- Front foot for a walking toy chameleon; one piece must serve both left and right. 200,000 a year.
- Datum A is the lowest point of the leg's end, on the foot's centreline.
- **Leg's end:** rises 1 mm over the 2.2 mm ahead of A, and 0.3 mm over the 4.4 mm behind it. From 2.2 mm ahead of A its front goes up steeply, leaning 7 degrees forward. From the centreline it reaches 1.9 mm toward the toy's middle plane and 2.9 mm away from it.
- **Leg's catch:** two springy arms go down from A. Together they measure 4.4 mm fore and aft and 3.8 mm across. Their barbs stand out 0.45 mm, fore and aft, and catch 4.55 mm below A. The tips end 6.15 mm below A.
- **Floor:** 6.6 mm below A.
- **Load:** about 3 N at the sole, in any direction.
- The toy's middle plane is 28.6 mm to one side, and the other foot stands beyond it.
- A chameleon's foot is split. A child fits it without tools.

Symmetry about the centreline lets one mould serve both sides. The foot is ABS, from a two-plate mould that opens up and down.

- Two toes spread 40 degrees to each side and reach 20.3 mm from the heel's middle. The V gives the 150 g toy a broad stand and the split look.
- The body is 6.4 mm high, with rounded toes and heel, and hollow underneath to keep most walls under 3 mm. The toes' ends stay up to 4 mm thick, against 1.5 mm in the roof over the middle, so the first shots must be checked for sink marks there.
- A saddle, 7 mm wide, rises round the leg's end and follows its outline, so the leg can't rock.
- The opening is 4.5 x 3.9 mm, a close fit on the arms. Its lower edge is the ledge for the barbs, with 0.05 mm to spare.
- The ledge is reached from the hollow sole, so the snap needs no side core. The arm tips end 0.45 mm above the floor.

The model, in CadQuery:

```python
"""Front foot. The origin is the middle of the heel, the toes point toward -X and Z is up. Datum A lies at (-1.8, 0, 3.4)."""

import math
import cadquery as cq

RIB = 1.3
DRAFT = 1.0
FOOT_H = 6.4
FOOT_BEVEL = 0.8
TOE_YAW = 40
TOE_R = 2.5
TOE_MID = 0.6
FRONT_TOE_L = 20.3
FOOT_PLAN = [(5.2, 2.9), (-14.3, 16.2), (-17.6, 12.3), (-9.3, 2.7), (-8.3, 0.9)]  # one half, from the heel to the crotch
SADDLE_X, SADDLE_W, SADDLE_TOP = (-5.7, 2.6), 7, 5.5
FRONT_SEAT = [(-5.7, 18), (-4, 4.4), (-1.8, 3.4), (2.6, 3.7), (18, 8)]  # where the leg ends in the saddle, from the heel
TENON_X = -1.8
TENON_L = 4.4
TENON_W = 3.8
TENON_CATCH = -1.1


def polar(centre, radius, angle):
    return centre[0] + radius * math.cos(math.radians(angle)), centre[1] + radius * math.sin(math.radians(angle))


def heading(a, b):
    return math.degrees(math.atan2(b[1] - a[1], b[0] - a[0]))


def slope(angle):
    return math.tan(math.radians(angle))


def inset(points, by):
    """The polygon with every side moved inward."""
    area = sum(a[0] * b[1] - b[0] * a[1] for a, b in zip(points, points[1:] + points[:1]))
    moved = []
    for a, b, c in zip(points[-1:] + points[:-1], points, points[1:] + points[:1]):
        before, after = heading(a, b), heading(b, c)
        bend = (after - before + 180) % 360 - 180
        moved.append(polar(b, math.copysign(1, area) * by / math.cos(math.radians(bend / 2)), before + bend / 2 + 90))
    return moved


def contour(outline, z=0, by=0):
    """A closed wire at height z."""
    return cq.Wire.makePolygon([(x, y, z) for x, y in inset(outline, by)], close=True)


def stack(outline, *levels):
    """A solid through the outline at several levels: (z, inset) each."""
    return cq.Solid.makeLoft([contour(outline, z, by) for z, by in levels], True)


def prism(outline, root, tip, draft=DRAFT, by=0):
    """The outline at root, drawn in toward tip by the draft."""
    return stack(outline, (root, by), (tip, by + abs(tip - root) * slope(draft)))


def hull(a, radius_a, b, radius_b, z):
    """The wire round two circles."""
    way, spread = heading(a, b), math.degrees(math.acos((radius_a - radius_b) / math.dist(a, b)))
    back = [cq.Vector(*polar(a, radius_a, way + turn), z) for turn in (spread, 180, -spread)]
    front = [cq.Vector(*polar(b, radius_b, way + turn), z) for turn in (-spread, 0, spread)]
    return cq.Wire.assembleEdges(
        [
            cq.Edge.makeThreePointArc(*back),
            cq.Edge.makeLine(back[2], front[0]),
            cq.Edge.makeThreePointArc(*front),
            cq.Edge.makeLine(front[2], back[0]),
        ]
    )


seat = FRONT_SEAT
toe_l = FRONT_TOE_L

top, plan = FOOT_H / 2, FOOT_PLAN + [(x, -y) for x, y in FOOT_PLAN[::-1]]
bevels = [(-top - 0.2, FOOT_BEVEL + 0.2), (FOOT_BEVEL - top, 0.05), (0, 0), (top - FOOT_BEVEL, 0.05), (top + 0.2, FOOT_BEVEL + 0.2)]
tips = [(-12, 6, 0), (-2.6, 0.5, 0), (-1.9, 0, 0), (-0.5, 0, 0), (0, 0, 0.6), (0.5, 0, 0), (1.9, 0, 0), (2.6, 0.5, 0), (12, 6, 0)]  # across the toe: its end stands back, or sinks in
toe = cq.Workplane(
    obj=cq.Solid.makeLoft([hull((TOE_R + back - toe_l, 0), TOE_R - sunk, (20, 0), top + 3.2, across - TOE_MID) for across, back, sunk in tips], True)
)
toe = toe.rotate((0, 0, 0), (1, 0, 0), 90).rotate((0, 0, 0), (0, 0, 1), -TOE_YAW)
hollows = {top - 1.5: [(1.1, 3.7), (-6.3, 8.6), (-9.7, 5.2), (-8, 3.4), (-6.8, 1.2)], 0.7: [(-3, 6.2), (-11.2, 12), (-13.2, 9.6), (-7.7, 3.4), (-6.5, 1.2)]}
mortise = (TENON_X - TENON_L / 2, -TENON_W / 2, TENON_X + TENON_L / 2, TENON_W / 2)

# one half, with a rounded heel
heel = cq.Workplane("XZ").center(-15, 0).slot2D(30 + FOOT_H, FOOT_H).extrude(-20)
sole = cq.Workplane(obj=stack(plan, *bevels)).intersect(heel).intersect(toe)
sole = sole.mirror("XZ", union=True)

# saddle
sole = sole.union(
    cq.Workplane(obj=prism([(SADDLE_X[0], -SADDLE_W / 2), (SADDLE_X[1], -SADDLE_W / 2), (SADDLE_X[1], SADDLE_W / 2), (SADDLE_X[0], SADDLE_W / 2)], 1, SADDLE_TOP, 3))
)
above_seat = [*seat, (seat[-1][0] + 14, 60), (seat[0][0] - 14, 60)]
sole = sole.cut(cq.Workplane("XZ").polyline(above_seat).close().extrude(5, both=True))

# hollow sole
for roof, half in hollows.items():
    sole = sole.cut(cq.Workplane(obj=prism(half + [(x, -y) for x, y in half[::-1]], -top - 0.1, roof)))

# socket for the tenon
sole = sole.union(
    cq.Workplane(obj=prism([(mortise[0] - RIB, -3.9), (1.6, -3.9), (1.6, 3.9), (mortise[0] - RIB, 3.9)], top - 1, TENON_CATCH))
)
sole = sole.cut(
    cq.Workplane(obj=prism([mortise[:2], (mortise[2], mortise[1]), mortise[2:], (mortise[0], mortise[3])], TENON_CATCH - 0.1, SADDLE_TOP + 1, -0.5, -0.07))
)

result = sole
```
